In the sole of a flying toy, an infrared emitter looks down for a child's hand. A receiver sits 18.6 mm away in the same hollow body, and stray light would blind it. Datum: z up from the sole's lower face, on the emitter's axis.

- Emitter: 3.0 mm across, 5.2 long, rounded end down, back at z 6.0.
- Two legs, 0.45 mm square and 2.54 mm apart, rise from its back to a board at z 13.5.
- Sole: 0.9 mm thick, with a 4.3 mm hole. The body's seam runs through the hole's middle, so the two halves close round whatever sits in it.
- Room above the sole: 6.5 mm across, up to z 12.
- Light may leave only downward.
- Fitted by hand before soldering, with no glue; stays put in 1 m falls.
- 300,000 a year.

Light must not escape sideways or from the emitter's back, so this is a closed boot rather than a sleeve. TPE coloured with carbon black blocks the light, while many black dyes let infrared through. It is also soft enough to push over the legs and hold them.

The tube is 5 mm outside with a 3.1 mm bore, which opens slightly at its mouth to lead the emitter in. The bore ends at z 6.0, against the emitter's back, under a 1 mm roof. The legs pass the roof through two 0.4 mm holes. That is less than the leg's 0.45 mm across its flats, so the TPE stretches and closes all round it. A 0.45 mm square leg is 0.64 mm across its corners, so 0.6 mm holes would grip its corners but leave slivers under 0.1 mm beside its flats. Light would pass up through these into the body, though it may leave only downward.

A waist 4.3 mm across and 1 mm long sits in the sole. The body's halves close round it, and the wider tube above and below keeps it there without glue.

The tube ends 1.5 mm below the sole. The emitter's tip is at z 0.8, so it sits 2.3 mm inside the mouth.

CAD program (OpenSCAD, mm):

```openscad
// Emitter shroud. Soft black boot, closed over the emitter's back and round its legs so that its light leaves only downward; the toy's sole sits in its waist.

$fn = 96;
eps = 0.01;

LEAD_IN = 0.3;
SHROUD_D = 5;
SHROUD_WAIST = 4.3;
SHROUD_OUT = 1.5;
SHROUD_BORE = 3.1;
SHROUD_ROOF = 1;
SHROUD_HOLE = 0.4;  // the holes are narrower than the 0.45 mm legs, to close all round them
EMITTER_TOP = 6;
RECEIVER_Z = 1;
EMITTER_LEGS = [-1.27, 1.27];

waist = SHROUD_WAIST / 2;
tube = SHROUD_D / 2;

// A solid about the z axis, from the radii and heights of its outside.
module turned(points) {
    rotate_extrude()
        polygon(concat(
            [[0, points[0][1]]],
            points,
            [[0, points[len(points) - 1][1]]]
        ));
}

difference() {
    turned([
        [tube, -SHROUD_OUT],
        [tube, 0],
        [waist, 0],
        [waist, RECEIVER_Z],
        [tube, RECEIVER_Z + LEAD_IN],
        [tube, EMITTER_TOP + SHROUD_ROOF]
    ]);
    turned([
        [SHROUD_BORE / 2 + LEAD_IN / 2, -SHROUD_OUT - eps],
        [SHROUD_BORE / 2 + LEAD_IN / 2, -SHROUD_OUT],
        [SHROUD_BORE / 2, LEAD_IN - SHROUD_OUT],
        [SHROUD_BORE / 2, EMITTER_TOP]
    ]);
    for (y = EMITTER_LEGS)
        translate([0, y, EMITTER_TOP - eps])
            cylinder(d = SHROUD_HOLE, h = SHROUD_ROOF + 2 * eps);
}
```
